- The front of a gantry's upper frame comes in three lengths, bolted together on site. This is the centre one, which holds the two rail beams parallel to each other.
- It is joined for good to two upright flange plates, 290 mm wide and 200 mm high, whose facing sides are 1,140 mm apart.
- Each flange takes four M12 bolts at 246 mm across and 110 mm up. Their heads are on the beam's side and must be reached with a spanner.
- Load: if one rail takes all of the drive's thrust, 2.5 kN pushes one end level and sideways against the other.
- The racks on both rails must stay in step, so sideways give should be under 0.2 mm.
- Indoors. Six are needed a year.

Stiffness decides here. A 200 × 200 × 4 mm box section has a second moment of 20 million mm⁴. With both ends held square, 2.5 kN shifts one end by F L³ / 12 E I = 0.07 mm in bending. Shear in the upper and lower walls, 1,600 mm² together, adds F L / G A = 0.02 mm. That makes about 0.1 mm, half of what is allowed. The stress stays low: even as a cantilever, 2.5 kN × 1.14 m gives 14 MPa.

The section is as high as the flanges, so the upper and lower walls run to their edges. Sideways it ends 23 mm short of the bolts' centres, which leaves room for an M12 head.

Nothing is screwed into the beam, so a 4 mm wall does. It is S235 tube, sawn square to 1,140 mm. Square ends matter, since they set the flanges parallel before welding. A 4 mm hole in the rear face lets the air out.

The part in FreeCAD (millimetres):

```python
"""Middle beam."""

import FreeCAD as App
import Part
from FreeCAD import Vector

BACK = Vector(0, 1, 0)
BIG = (200, 200, 6)
LIGHT_BIG = (*BIG[:2], 4)
VENT = 4
PLATE = 20
JOINT_X = 590


def rounded_bar(width, height, radius, length):
    """A bar along X, centred on the axis, with its long edges rounded."""
    bar = Part.makeBox(length, width, height, Vector(0, -width / 2, -height / 2))
    long_edges = [e for e in bar.Edges if abs(e.CenterOfMass.x - length / 2) < 1e-6]
    return bar.makeFillet(radius, long_edges)


section = LIGHT_BIG
length = 2 * (JOINT_X - PLATE)

width, height, wall = section
outer = rounded_bar(width, height, 2 * wall, length)
inner = rounded_bar(width - 2 * wall, height - 2 * wall, wall, length)
tube = outer.cut(inner)

vent = Part.makeCylinder(VENT / 2, wall, Vector(min(length / 2, 360), width / 2, 0), -BACK)
tube = tube.cut(vent)

result = tube
Part.show(result)
```
